A holding brake's friction disc must be locked to the motor shaft against 12 N·m in both directions, yet slide along it by a few tenths of a millimetre. The shaft seat is 24.96 mm and starts at a 27 mm shoulder, which is zero here; a retaining ring sits in a groove at 20 mm, and an 8 x 7 x 18 mm key between them stands up to 15.5 mm from the axis. The disc lies from 14 to 22 mm and has a hexagonal socket 36.2 mm across flats. At assembly it is pushed on from the ring's end, together with a plate bored 43 mm. One part for each of 3,000 motors a year.

The socket calls for a 36 mm hexagon, and that is a stock bar size. So the part is a slug of C45 bar whose flats are used as drawn: 0.2 mm of play lets the disc slide. Both ends are turned and the keyway is broached.

It is 20 mm long, filling the space between shoulder and retaining ring. That leaves about 5 mm of the disc engaged, which is enough for a holding torque.

The corners are turned down to 41 mm, so the 43 mm plate passes over, and chamfered 1 mm to lead the disc on.

The bore is 25 mm and the keyway reaches 15.8 mm, 0.3 mm clear of the key. It lies under a corner of the hexagon, which leaves 4.7 mm of steel over its middle and 2.3 mm at its edges, measured square to the flats; under a flat there would be 2.2 mm throughout.

The part in OpenSCAD (millimetres):

```openscad
// Brake hub. The keyway lies toward +X, under a corner of the hexagon.

$fn = 360;
eps = 0.01;

LEAD = 0.5;
HUB_AF = 36;
HUB_D = 41;
HUB_BORE = 25;
HUB_L = 20;
HUB_KEYWAY_R = 15.8;
HUB_KEYWAY_W = 8.04;

// The half section of a plain ring, with chamfers on its inner and outer edges.
module tube_section(bore, outside, length, inner_lead = 0, outer_lead = 0) {
    a = bore / 2;
    b = outside / 2;
    polygon([
        [a + inner_lead, 0], [b - outer_lead, 0], [b, outer_lead], [b, length - outer_lead],
        [b - outer_lead, length], [a + inner_lead, length], [a, length - inner_lead], [a, inner_lead]
    ]);
}

module hub() {
    difference() {
        intersection() {
            linear_extrude(HUB_L)
                circle(r = HUB_AF / 2 / cos(30), $fn = 6);
            rotate_extrude()
                tube_section(HUB_BORE, HUB_D, HUB_L, LEAD, 1);
        }
        translate([0, -HUB_KEYWAY_W / 2, -eps])
            cube([HUB_KEYWAY_R, HUB_KEYWAY_W, HUB_L + 2 * eps]);
    }
}

hub();
```
